Design one blade of a two-blade folding rotor that turns anticlockwise seen from above.

- The blade pivots freely on a 2.8 mm shoulder, 4.2 long, standing on the motor's flat bell. The pivot is 5 from the rotor's axis; the other blade's pivot is opposite, 10 away.
- The bell is 17.8 across. Beyond it the blade may dip below the bell's face.
- Keep everything within 65 of the rotor's axis.
- Hover: 0.31 N of lift per blade at 7,800 rpm. Peak: 0.63 N at 11,200 rpm.
- Low power in hover matters most, then low mass.

The blade will hit grass and twigs, outdoors at 0 to 40 °C. Two rotors per craft turn this way, so we need 240,000 a year, all closely alike in weight.

Disc area saves power, so the blade runs 57 from its pivot, for a 124 rotor. The chord is widest, 14.6, at 13 from the pivot and narrows to 3.6 at the tip. The pitch falls from 21° to 14° toward the tip, where the air meets the blade faster.

PA6-GF30 is stiff enough when thin and takes knocks. Injection moulding keeps the weights alike. The section is cambered by 3.5 % of the chord, with an elliptic nose. It thins from 2 at the root to 0.8, which still fills reliably, and runs out over the last 1.2 to a 0.2 trailing edge. A longer taper would drag less.

The hub is 6.4 across and 4 high, so 0.2 of end play remains, and its hole is 3.0. A blade of about 0.8 g, centred 27 from the axis, pulls with some 30 N at peak. Beside the hole (6.4 - 3.0) x 4 = 13.6 mm² carry it at 2.2 MPa.

CAD program (build123d, mm):

```python
"""Anticlockwise blade. The origin lies on the pivot's axis at the bell's face; the blade points to +x, and the rotor's axis is at x = -5."""

import functools
import math
from build123d import *

SIDES = (1, -1)  # upper, lower surface
HUB_D = 6.4
HUB_H = 4
BLADE_PLAY = 0.2
SHOULDER_D = 2.8
BLADE = [(1.8, 2, 4.2, 14, 2.7, 2), (5, 2.9, 6.4, 18, 3.6, 1.5), (9, 3.9, 11.2, 20, 4.3, 1.1), (13, 4.6, 14.6, 21, 4.7, 0.95), (20, 4.9, 14.4, 20, 4.9, 0.9),
         (32, 4.3, 12.4, 18.5, 4.9, 0.85), (45, 3.1, 9.3, 17, 4.8, 0.8), (54, 1.8, 6.3, 15, 4.6, 0.8), (57, 0.7, 3.6, 14, 4.3, 0.8)]
CAMBER, BLADE_NOSE = 0.035, 2  # of the chord; length of the elliptic nose, in thicknesses
BLADE_WALL, RUN_OUT, TRAILING_EDGE = 0.8, 1.2, 0.2  # the section keeps the nylon's least wall until it runs out to its trailing edge
CUT = Mode.SUBTRACT
ADD = Mode.ADD


def tan(angle):
    return math.tan(math.radians(angle))


def polar(radius, angle):
    return radius * math.cos(math.radians(angle)), radius * math.sin(math.radians(angle))


def spot(along, u, v, level):
    return Vector(*{"z": (u, v, level), "x": (level, u, v), "y": (u, level, v)}[along])


def sketch(points, level, inset=0.0, along="z"):
    """A face square to an axis, from corners (u, v) or (u, v, radius), drawn in by inset."""
    flat = [Vector(*p[:2]) for p in points]
    sense = math.copysign(1, sum(a.cross(b).Z for a, b in zip(flat, flat[1:] + flat[:1])))
    corners = []
    for k, p in enumerate(flat):
        a, b = (p - flat[k - 1]).normalized(), (flat[(k + 1) % len(flat)] - p).normalized()
        p = p + Vector(-a.Y - b.Y, a.X + b.X) * (sense * inset / (1 + a.dot(b)))
        turn = math.atan2(a.cross(b).Z, a.dot(b))
        if len(points[k]) < 3 or not points[k][2]:
            corners.append([p])
            continue
        r = max(points[k][2] - inset * sense * math.copysign(1, turn), 0.1)
        run = r * math.tan(abs(turn) / 2)
        corners.append([p - a * run, p + (b - a).normalized() * (r / math.cos(turn / 2) - r), p + b * run])
    corners = [[spot(along, p.X, p.Y, level) for p in corner] for corner in corners]
    edges = []
    for corner, after in zip(corners, corners[1:] + corners[:1]):
        edges += [Edge.make_three_point_arc(*corner)] if len(corner) == 3 else []
        edges.append(Edge.make_line(corner[-1], after[0]))
    return Face(Wire(edges))


def peg(u, v, start, end, d, draft=0.0, along="z"):
    """A round of diameter d at its end, which grows toward its start by the draft."""
    plane, length = Plane(spot(along, u, v, start), z_dir=spot(along, 0, 0, end - start)), abs(end - start)
    return Solid.make_cone(d / 2 + length * tan(draft), d / 2, length, plane) if draft else Solid.make_cylinder(d / 2, length, plane)


def bosses(places, *sizes, mode=ADD, **more):
    add([peg(u, v, *sizes, **more) for u, v in places], mode=mode)


def holes(places, *sizes, **more):
    bosses(places, *sizes, mode=CUT, **more)


def turned(profile):
    """Revolves an outline of (radius, height) about z."""
    revolve(sketch(profile, 0, along="y"), Axis.Z)


def between(rows, at):
    """The row at that place, on curves through the rows that never overshoot them."""
    k = min(max(sum(row[0] <= at for row in rows) - 1, 0), len(rows) - 2)
    step = rows[k + 1][0] - rows[k][0]
    t = (at - rows[k][0]) / step

    def value(i):
        rate = [(b[i] - a[i]) / (b[0] - a[0]) for a, b in zip(rows, rows[1:])]
        slope = [rate[0], *(2 * p * q / (p + q) if p * q > 0 else 0 for p, q in zip(rate, rate[1:])), rate[-1]]
        return (1 + 2 * t) * (1 - t) ** 2 * rows[k][i] + t * (1 - t) ** 2 * step * slope[k] + t * t * (3 - 2 * t) * rows[k + 1][i] + t * t * (t - 1) * step * slope[k + 1]
    return [value(i) for i in range(1, len(rows[0]))]


def stations(start, end, count):
    return [start + (end - start) * k / (count - 1) for k in range(count)]


def camber_line(span):
    """From the leading to the trailing edge."""
    lead, chord, pitch, z, _ = between(BLADE, span)
    dy, dz = polar(chord, pitch)
    return Edge.make_three_point_arc((span, lead, z), (span, lead - 0.42 * dy, z - 0.42 * dz + CAMBER * chord), (span, lead - dy, z - dz))


def blade_spans():
    return [BLADE[0][0], 3.4, *stations(5, 17, 7), *stations(21, 53, 9), 55.3, BLADE[-1][0]]


def aerofoil(span):
    """A thin cambered section with a round nose and a sharp tail."""
    camber, thick = camber_line(span), between(BLADE, span)[-1]
    nose, tail = min(BLADE_NOSE * thick, 0.35 * camber.length), camber.length - RUN_OUT
    rows = [(nose * (1 - c), thick * s) for c, s in (polar(1, angle) for angle in (0, 30, 60, 90))]  # distance from the leading edge, thickness
    rows += [*((nose + (tail - nose) * u, thick - (thick - BLADE_WALL) * u * u) for u in (0.2, 0.6, 1)), (camber.length, TRAILING_EDGE)]
    upper, lower = ([camber @ (s / camber.length) + (camber % (s / camber.length)).cross(Vector(side * t / 2, 0, 0)) for s, t in rows] for side in SIDES)
    return Face(Wire([Edge.make_spline(upper[3::-1] + lower[1:4], tangents=[upper[3] - upper[4], lower[4] - lower[3]], parameters=list(range(7))),
                      Edge.make_three_point_arc(lower[3], lower[5], lower[6]), *Wire.make_polygon([*lower[6:], *upper[:5:-1]], close=False).edges(),
                      Edge.make_three_point_arc(upper[6], upper[5], upper[3])]))


@functools.cache
def make_anticlockwise_blade():
    sections = [aerofoil(span) for span in blade_spans()]
    with BuildPart() as blade:
        loft(sections)
        turned([(0, 0), (HUB_D / 2 - 0.1, 0), (HUB_D / 2, HUB_H / 2), (HUB_D / 2 - 0.05, HUB_H - 0.5), (HUB_D / 2 - 0.5, HUB_H), (0, HUB_H)])
        holes([(0, 0)], HUB_H + 1, -1, SHOULDER_D + BLADE_PLAY)
    return blade.part


result = make_anticlockwise_blade()
```
